A robot's plastic body shell, about 7 kg, hangs from its inner frame at two points near the top. This part is the front one and carries most of the weight, about 60 N. It is bonded inside the shell and screwed to the frame's top plate.

Datum: the plate's upper face, midway between two M5 threads 90 mm apart across the robot.
- The plate's front edge lies 10 mm ahead of the datum.
- The shell's inner face is flat here. It lies 24 mm ahead at datum height and runs further forward going down, 24° from plumb.
- From about datum height upward, the shell steps inward by some 6 mm within about 9 mm of height. Its weight should rest on that step.
- Shells vary by about 2 mm fore and aft.
- The screws are driven from above.
- Indoor use; 12 a year.

The part has to match a leaning wall and a moulded step, and only 12 are needed, so I sinter it in PA12 and let its outer face follow the shell. A folded bracket would fit the flat but not the step.

A shelf 6 mm thick and 130 mm wide lies on the plate. The shell's step rests on the shelf's outer edge through a 1.3 mm bed of adhesive, so the weight goes down in compression and doesn't hang on the bond alone. A leg about 9 mm thick, measured fore and aft, reaches 40 mm below the shelf, in front of the plate's edge. It gives about 130 × 38 = 4,900 mm² of bond, with a 0.15 mm glue gap, which keeps the shell from tilting off.

The two screw holes are slots, 5.5 mm wide with 4 mm between end centres, and run fore and aft. They take up the 2 mm by which shells vary either way. Just under the shelf, the leg's back follows the shell's step toward the plate's edge and stays 2.3 mm clear of it; with a leg 10 mm thick, the lug could move back only 1.3 mm.

The model, in build123d:

```python
"""Front lug, drawn in its place on the robot: the origin is on the floor, +x is the robot's back and z is up. The brief's datum is at (34, 0, 1021)."""

import functools
import math
from bisect import bisect
from itertools import accumulate
from build123d import *

WALL, GLUE_GAP, WASTE = 4, 0.15, 14
FLOOR_GAP, SKIRT_SEAM, SHOULDER_SEAM, NECK_TOP = 32, 224, 1028, 1215
LAP, LIP_H, COLLAR_EASE = 12, 20, 4  # a lip is moulded LIP_H high and trimmed
SHOULDER_PLAY = 2
JOGGLE_ANGLE = 50
ROOT_R = 4
BODY_ROOT = SHOULDER_SEAM + 2.5
TORSO = [(FLOOR_GAP, -190, 212, 274, 0, 4.6, 4.6), (35, -208, 228, 292, 0, 4.6, 4.6), (46, -229, 242, 313, 0, 4.6, 4.6), (70, -245, 249, 332, 0, 4.7, 4.6),
         (105, -254, 251, 344, 0, 4.9, 4.6), (150, -257, 251, 349, 0, 5, 4.6), (224, -256, 251, 344, 0, 5, 4.7), (320, -247, 251, 324, 10, 4.6, 5),
         (450, -215, 251, 286, 40, 3.8, 5.5), (590, -162, 251, 245, 80, 3.2, 6.5), (720, -99, 251, 217, 105, 2.9, 7.5), (850, -49, 251, 204, 118, 2.7, 8),
         (950, -27, 251, 207, 120, 2.7, 7.5), (1000, -21, 249, 217, 120, 2.9, 6), (1028, -14, 244, 223, 120, 3, 4.8), (1043, -2, 238, 222, 120, 3, 4.2),
         (1058, 20, 228, 211, 120, 3.2, 3.8), (1069, 42, 213, 178, 120, 3, 3.2), (1076, 50, 200, 136, 120, 2.5, 2.6), (1086, 52, 191, 115, 120, 2.2, 2.2),
         (1102, 51, 187, 108, 119, 2.1, 2.1), (1120, 49, 187, 109, 118, 2.1, 2.1), (1160, 47, 189, 112, 118, 2.1, 2.1), (NECK_TOP, 47, 189, 112, 118, 2.1, 2.1)]
ARM_X, ARM_BLEND = 118, 8
ARM = [(578, 238, 10, 10), (582, 250, 24, 24), (594, 257, 35, 36), (620, 260, 42, 48), (700, 265, 55, 66), (780, 275, 68, 82), (850, 288, 76, 92),
       (905, 299, 78, 96), (940, 297, 76, 94), (975, 283, 67, 82), (998, 262, 54, 74), (1011, 236, 40, 56), (1018, 205, 24, 36)]
CHEST_X = 9
CHEST_SLOPE = 24
CHEST_BLEND = 30
LUG_W = 130
LUG_T = 6
LUG_LEG = 9  # leaves the lug room to move back by half of SETTING before it meets the plate's edge
LUG_H = 46
LUG_SCREW_Y = 45
FRONT_LUG_X = 34
LUG_EDGE = 9
LUG_BED = 1
SETTING = 4
FRAME_TOP = 1015
TOP_T = 6
THREAD = {3: (0.5, 2.5, 3.4), 4: (0.7, 3.3, 4.5), 5: (0.8, 4.2, 5.5), 6: (1, 5, 6.6), 8: (1.25, 6.8, 9)}
UNDER = (Align.CENTER, Align.CENTER, Align.MAX)
CUT, SIDES = Mode.SUBTRACT, (-1, 1)
RIGHT = (0, 1, 0)
CHEST = Plane((CHEST_X, 0, SHOULDER_SEAM), x_dir=RIGHT, z_dir=(math.cos(math.radians(CHEST_SLOPE)), 0, -math.sin(math.radians(CHEST_SLOPE))))


def slotted(points, z, d, depth, play=SETTING, turn=0):
    """Holes down from z, drawn out by play along x, or turned from it."""
    with BuildSketch(Plane.XY.offset(z)) as sketch:
        with Locations(*points):
            SlotCenterToCenter(play, d, turn) if play else Circle(d / 2)
    return extrude(sketch.sketch, -depth, mode=Mode.PRIVATE)


def blended(rows, count, low=None, high=None):
    """Rows at even steps on smooth curves through the given ones, from low to high of the first column."""
    steps = [math.hypot(b[0] - a[0], max(abs(v - u) for u, v in zip(a[1:4], b[1:4]))) for a, b in zip(rows, rows[1:])]
    rates = [[(v - u) / h for u, v in zip(a, b)] for a, b, h in zip(rows, rows[1:], steps)]
    slopes = [rates[0], *([2 * p * q / (p + q) if p * q > 0 else 0 for p, q in zip(a, b)] for a, b in zip(rates, rates[1:])), rates[-1]]
    run = [0, *accumulate(steps)]

    def row(s):
        k = min(bisect(run, s), len(steps)) - 1
        t, h = (s - run[k]) / steps[k], steps[k]
        return [(1 + 2 * t) * (1 - t) ** 2 * a + t * (1 - t) ** 2 * h * p + t * t * (3 - 2 * t) * b + t * t * (t - 1) * h * q for a, b, p, q in zip(rows[k], rows[k + 1], slopes[k], slopes[k + 1])]

    def place(level):
        a, b = 0, run[-1]
        for _ in range(50):
            a, b = ((a + b) / 2, b) if row((a + b) / 2)[0] < level else (a, (a + b) / 2)
        return a

    first, last = 0 if low is None else place(low), run[-1] if high is None else place(high)
    return [row(first + (last - first) * k / (count - 1)) for k in range(count)]


def oval(low, high, half, mid, along, across, count):
    """Points (a, b), evenly spaced round a full oval from a = low to high and b = -half to half; across is its fullness on the low and on the high side."""
    fine = []
    for k in range(241):
        c, s = math.cos(t := math.pi / 2 * (k // 120 + (1 - math.cos(math.pi * (k % 120) / 120)) / 2)), abs(math.sin(t))
        fine.append((mid + ((high if c > 0 else low) - mid) * abs(c) ** (2 / along), half * s ** (2 / across[c > 0])))
    run = [0, *accumulate(math.dist(p, q) for p, q in zip(fine, fine[1:]))]
    spots = [(bisect(run, s := run[-1] * k / count) - 1, s) for k in range(1, count)]
    side = [tuple(u + (v - u) * (s - run[i]) / (run[i + 1] - run[i]) for u, v in zip(fine[i], fine[i + 1])) for i, s in spots]
    return [(high, 0), *side, (low, 0), *((a, -b) for a, b in reversed(side))]


def inward(sections, depths):
    """The sections of the face that lies further in, each by its depth; the first and the last stay flat."""
    out, n = [], len(sections[0])
    for k, points in enumerate(sections):
        below, above = sections[max(k - 1, 0)], sections[min(k + 1, len(sections) - 1)]
        out.append([p - (points[(i + 1) % n] - points[i - 1]).cross(above[i] - below[i]).normalized() * depths[k] for i, p in enumerate(points)])
    for k in (0, -1):
        a, b, c = (sections[k][i * n // 3] for i in range(3))
        normal = (b - a).cross(c - a).normalized()
        level = sum((p - a).dot(normal) for p in out[k]) / n
        level = math.copysign(depths[k], level) if abs(level) > 0.9 * abs(depths[k]) else level
        out[k] = [p - normal * ((p - a).dot(normal) - level) for p in out[k]]
    return out


def lofted(sections, wall):
    return Solid.make_loft([Wire(Edge.make_spline(points, periodic=True, parameters=list(range(len(points) + 1)))) for points in (inward(sections, [wall] * len(sections)) if wall else sections)])


def torso(low, high, count, wall):
    return lofted([[Vector(x, y, z) for x, y in oval(front, back, half, mid, 2.3, (full_front, full_back), 24)]
                   for z, front, back, half, mid, full_front, full_back in blended(TORSO, count, low, high)], wall)


def arm_bulge(wall):
    return lofted([[Vector(ARM_X - b, thick - out + a, z) for a, b in oval(-thick, thick, half, 0, 2, (2, 2), 12)] for z, out, half, thick in blended(ARM, 44)], wall)


def with_chest(solid, wall, blend):
    """The solid with the sloping flat of the chest cut and blended."""
    solid = solid.split(CHEST.offset(wall), Keep.TOP)
    return solid.fillet(blend - wall, [e for e in solid.faces().filter_by(CHEST).edges() if e.bounding_box().size.Z > 10])


def lip(root, play, wall, chest=False):
    """A lip from its flared foot, through the round root, up to its waste end. With chest, it follows the flat of the chest."""
    r, slope, sections, depths = ROOT_R + wall, math.radians(JOGGLE_ANGLE), [], []
    for run in (3 * math.sinh(k / 4) - 3 for k in range(-11, 13)):
        turn = min(max(-run / r, 0), slope)
        z = root - r * math.sin(turn) + (run + r * turn) * math.cos(turn)
        depths.append(WALL + play - ROOT_R + r * math.cos(turn) + (run + r * turn) * math.sin(turn))
        _, front, back, half, mid, *fullness = blended(TORSO, 2, z, z)[0]
        flat = CHEST_X + (z - SHOULDER_SEAM) * math.tan(math.radians(CHEST_SLOPE))
        sections.append([Vector((x + flat + math.hypot(x - flat, COLLAR_EASE)) / 2 if chest else x, y, z) for x, y in oval(front, back, half, mid, 2.3, fullness, 32)])
    return lofted([points[16:] + points[:16] for points in inward(sections, depths)], 0)


def cut_at(solid, z, keep=Keep.BOTTOM):
    return solid.split(Plane.XY.offset(z), keep)


def joggled(skin, lip, root, inside):
    """The skin, cut back to the lip from where the lip's foot runs into it. Inside, the melt rounds that corner."""
    blank = skin.fuse(Solid.make_box(800, 800, LIP_H - ROOT_R, Plane((-400, -400, root + ROOT_R))))
    solid = blank.cut(Solid.make_box(900, 900, 2 * (LAP + LIP_H), Plane((-450, -450, root - LAP))).cut(lip))
    corner = [e for e in solid.edges() if all(root - LAP < (e @ t).Z < root - ROOT_R for t in (0, 0.5, 1)) and abs((e % 0.5).Z) < 0.3]
    return solid.fillet(ROOT_R, corner) if inside else solid


@functools.cache
def trunk(wall=0):
    """The body without arms and chest."""
    return torso(SKIRT_SEAM - WASTE - wall, SHOULDER_SEAM + WASTE - 2 + wall, 36, wall)


@functools.cache
def body_skin(wall=0):
    left = arm_bulge(wall)
    solid = trunk(wall).fuse(left, left.mirror(Plane.XZ))
    return with_chest(solid.fillet(ARM_BLEND + wall, [e for e in solid.edges() if e.bounding_box().size.Z > 300 and abs(e.center().Y) > 150]), wall, CHEST_BLEND)


@functools.cache
def body_form(wall=0):
    return joggled(body_skin(wall), lip(BODY_ROOT, SHOULDER_PLAY, wall, chest=True), BODY_ROOT, wall > 0)


side = -1
hole_x = FRONT_LUG_X

shelf_z, room = FRAME_TOP + TOP_T, body_form(WALL)
blank = Pos(hole_x + side * (40 - LUG_EDGE), 0, shelf_z + LUG_T) * Box(80, LUG_W, LUG_H, align=UNDER, mode=Mode.PRIVATE)
behind = Pos(-side * LUG_LEG, 0, 0) * cut_at(room, shelf_z)
bed = cut_at(blank, SHOULDER_SEAM - LAP, Keep.TOP) - Pos(-side * LUG_BED, 0, -LUG_BED) * room
with BuildPart() as part:
    add(blank)
    add(Pos(-side * GLUE_GAP, 0, 0) * room, mode=Mode.INTERSECT)
    add(bed, mode=CUT)
    add(behind, mode=CUT)
    add(slotted([(hole_x, y * LUG_SCREW_Y) for y in SIDES], shelf_z + LUG_T, THREAD[5][2], LUG_T), mode=CUT)

result = part.part
```
